A robot's lower arm has a parallel link behind it that keeps the load level. The link joins two pivots 965 mm apart; measure x from the lower pivot toward the upper one, and y toward the arm. At each pivot it holds a 50 mm steel pin, which must not turn in it, over a grip of 50 mm, where the pin is 0.05 mm oversize; the pieces that swing on the pins start 5 mm to one side, with their middle planes 55 mm from the link's. With the arm fully back, the elbow's round head, 148 mm in radius, stands at x 588, y 160 and overlaps the link in depth. Normal work puts a few kilonewtons in the link, but a crash into the levelling stop compresses it with up to 67 kN: the stop's buffer gives 36 kN at 296 mm from the elbow's axis, and with the arm fully back the link holds against it at only 160 mm. It swings with the arm, so mass counts; 300 are needed a year.

The elbow's head comes within 160 − 148 = 12 mm of the line between the pivots, so no straight bar fits. I bow the bar away from the arm. Its inner edge then passes the head with about 38 mm to spare.

The bow costs bending. The bar's middle lies 85 mm off the line, so 67 kN gives 5.7 kN m. The section is solid, 99 mm deep and 44 mm thick, and sees about 95 MPa from this and the direct push. The pins' 55 mm offset adds 3.7 kN m sideways, shared with the neighbours; half of it adds some 60 MPa. Together that is about 155 MPa, 10 under the yield of sand-cast A356-T6. Pockets in both sides, down to a 26 mm web, would save 1.8 kg, but the link would then see 205 MPa, 40 over yield, and bend for good in such a crash. Even the solid bar comes close to yield, so the link is inspected after such a crash.

It is sand-cast flat and hardened before machining. The eyes are 96 mm across and 50 mm wide, bored 50 mm for a press fit.

The model, in build123d:

```python
"""Rear link."""

import math
from collections import namedtuple
from functools import cache
from build123d import *

Hub = namedtuple("Hub", "x y r")  # a circle that an outline wraps; a plain (x, y, r) is a rounded corner
Bearing = namedtuple("Bearing", "bore outer width")


def polar(radius, angle):
    return Vector(radius * math.cos(math.radians(angle)), radius * math.sin(math.radians(angle)))


LOWER_LENGTH = 965
DRAFT, LEAD_IN = 2, 1
LINK_BEARING = Bearing(50, 72, 15)
EYE_R = 48
EYE_WIDTH = 50
REAR_DEPTH, REAR_CHORD = 102, 912
REAR_LINK = [Hub(0, 0, REAR_DEPTH / 2), (REAR_CHORD / 2, -222, 1330), Hub(LOWER_LENGTH, 0, 31), (915, 55, 20), (REAR_CHORD / 2, -112, 1200)]
REAR_HALF = 22  # half the thickness; the bar is solid, for with pockets it would bend for good in a crash


def tangent(a, b):
    """Direction of the line that leaves circle a and meets circle b; a negative radius is a hollow."""
    return math.degrees(math.atan2(b.y - a.y, b.x - a.x) - math.asin((b.r - a.r) / math.hypot(b.x - a.x, b.y - a.y)))


def outline(nodes, grow=0, z=0):
    """A closed wire of lines and arcs, anticlockwise through corners and round hubs, moved outward by grow."""
    if len(nodes) == 1:
        return Wire.make_circle(nodes[0].r + grow, Plane((nodes[0].x, nodes[0].y, z)))
    sharp = [n if isinstance(n, Hub) else Hub(n[0], n[1], 0) for n in nodes]
    ways = [tangent(a, b) for a, b in zip(sharp, sharp[1:] + sharp[:1])]
    arcs = []
    for k, node in enumerate(nodes):
        centre, r, turn = Vector(node[0], node[1], z), node[2], (ways[k] - ways[k - 1]) % 360
        if isinstance(node, Hub):
            turn -= 360 * (r < 0)
        else:
            turn -= 360 * (turn > 180)
            r = math.copysign(r, turn)
            centre += polar(r / math.cos(math.radians(turn / 2)), ways[k - 1] + turn / 2 + 90)
        arcs.append([centre + polar(r + grow, ways[k - 1] - 90 + turn * f) for f in (0, 0.5, 1)])
    return Wire([edge for a, b in zip(arcs, arcs[1:] + arcs[:1]) for edge in (Edge.make_three_point_arc(*a), Edge.make_line(a[2], b[0]))])


def slab(nodes, z0, z1, parting=None, edge=(0, 0), draft=DRAFT, grow=0):
    """An outline from z0 to z1, drafted away from the parting, with its lower and upper edges rounded."""
    parting = (z0 + z1) / 2 if parting is None else parting
    if draft:
        levels = sorted({z0, min(max(parting, z0), z1), z1})
        solid = Solid.make_loft([outline(nodes, grow - abs(z - parting) * math.tan(math.radians(draft)), z) for z in levels], ruled=True)
    else:
        solid = Solid.extrude(Face(outline(nodes, grow, z0)), (0, 0, z1 - z0))
    for z, radius in zip((z0, z1), edge):
        if radius:
            solid = solid.fillet(radius, solid.edges().filter_by_position(Axis.Z, z - 0.01, z + 0.01))
    return solid


def boss(x, y, r, z0, z1, parting=None, edge=(0, 0), draft=DRAFT):
    return slab([Hub(x, y, r)], z0, z1, parting, edge, draft)


def blended(body, others, radius):
    """Joins solids to a body, with a fillet along the seams."""
    whole = body + others
    return whole.solid().fillet(radius, new_edges(body, *others, combined=whole))


def oblong(x0, y0, x1, y1, r):
    return [(x0, y0, r), (x1, y0, r), (x1, y1, r), (x0, y1, r)]


def chamfered(profile):
    """The points of a half section (radius, z); a third number is the chamfer of that corner."""
    points = []
    for k, corner in enumerate(profile):
        here = Vector(corner[:2])
        if len(corner) == 2:
            points.append(here)
        else:
            points += [here + (Vector(other[:2]) - here).normalized() * corner[2] for other in (profile[k - 1], profile[(k + 1) % len(profile)])]
    return [(round(p.X, 4), round(p.Y, 4)) for p in points]


def turned(profile):
    return Solid.revolve(Face(Wire.make_polygon([(r, 0, z) for r, z in chamfered(profile)])), 360, Axis.Z)


def pin_hole(at, z0=-EYE_WIDTH / 2, z1=EYE_WIDTH / 2):
    r = LINK_BEARING.bore / 2
    return Pos(at) * turned([(0, z0), (r + LEAD_IN, z0), (r, z0 + LEAD_IN), (r, z1 - LEAD_IN), (r + LEAD_IN, z1), (0, z1)])


def eye(at, stock=0):
    return boss(at.X, at.Y, EYE_R, -EYE_WIDTH / 2 - stock, EYE_WIDTH / 2 + stock)


@cache
def rear_link_bar():
    with BuildPart() as bar:
        add(slab(REAR_LINK, -REAR_HALF, REAR_HALF, edge=(5, 5)))
        pad = slab(oblong(-14, -27, 14, 27, 10), -REAR_HALF - 2, REAR_HALF + 2, edge=(1.5, 1.5))
        add([Pos(x, y) * Rot(0, 0, angle) * pad for x, y, angle in ((70, -24, -17), (892, -7, 19))])
    return bar.part


def rear_link_skin(stock=0):
    return blended(rear_link_bar(), [eye(Vector(LOWER_LENGTH, 0), stock)], 2.5) + eye(Vector(), stock)


with BuildPart() as link:
    add(rear_link_skin())
    add([pin_hole(Vector(x, 0)) for x in (0, LOWER_LENGTH)], mode=Mode.SUBTRACT)

result = link.part
```
